Commands reach a satellite through a small antenna inside the tip of a slim tube that points at the Earth. The tube's end is open and needs a closure.

- Tube: 31.75 mm outside, 28.55 mm bore, cut square. It is an insulating laminate.
- The antenna element sits in the bore. Its end is 16 mm below the tube's mouth, and nothing may touch it.
- The beam leaves along the tube's axis, straight through the closure, at about 2 GHz.
- The closure is permanent and must stay on at 10 g and through years of hot and cold cycles.
- It stands in open space, in sunlight, with no neighbour ahead of it.

Two are needed a year.

Metal is out, because the beam passes through this piece. Phenolic laminate lets radio through, turns cleanly from bar and matches a laminate tube in how it grows with heat. For two a year, turning needs no tooling.

A 28.4 mm spigot enters the 28.55 mm bore and leaves 0.075 mm all round for adhesive. It is 15 mm long, which gives a good bond and still stops 1 mm short of the antenna element. A 1 mm chamfer leads it in.

The head is 50 mm across and 24 mm high, so it seats on the tube's end face and fixes the depth. Its outer edge has an 8 mm chamfer. The piece is solid, which puts 39 mm of laminate on the beam's axis; the antenna has to be tuned with the cap in place. Paint protects it from sunlight.

The model, in FreeCAD:

```python
"""Whip cap."""

import FreeCAD as App
import Part
from FreeCAD import Vector

TUBE_WALL = 1.6
WHIP_D = 31.75


def half_section(*steps):
    """Half the section of a turned piece, from corners (diameter, z) or (diameter, z, chamfer)."""
    points = []
    for before, (d, z, *broken), after in zip(steps[-1:] + steps[:-1], steps, steps[1:] + steps[:1]):
        corner = Vector(d / 2, 0, z)
        if broken:
            for n in (before, after):
                direction = Vector(n[0] / 2, 0, n[1]) - corner
                direction.normalize()
                points.append(corner + direction * broken[0])
        else:
            points.append(corner)
    return Part.Face(Part.makePolygon(points + points[:1]))


spigot = WHIP_D - 2 * TUBE_WALL - 0.15
section = half_section((0, -15), (spigot, -15, 1), (spigot, 0), (50, 0, 2), (50, 24, 8), (0, 24))
cap = section.revolve(Vector(0, 0, 0), Vector(0, 0, 1), 360)

result = cap
Part.show(result)
```
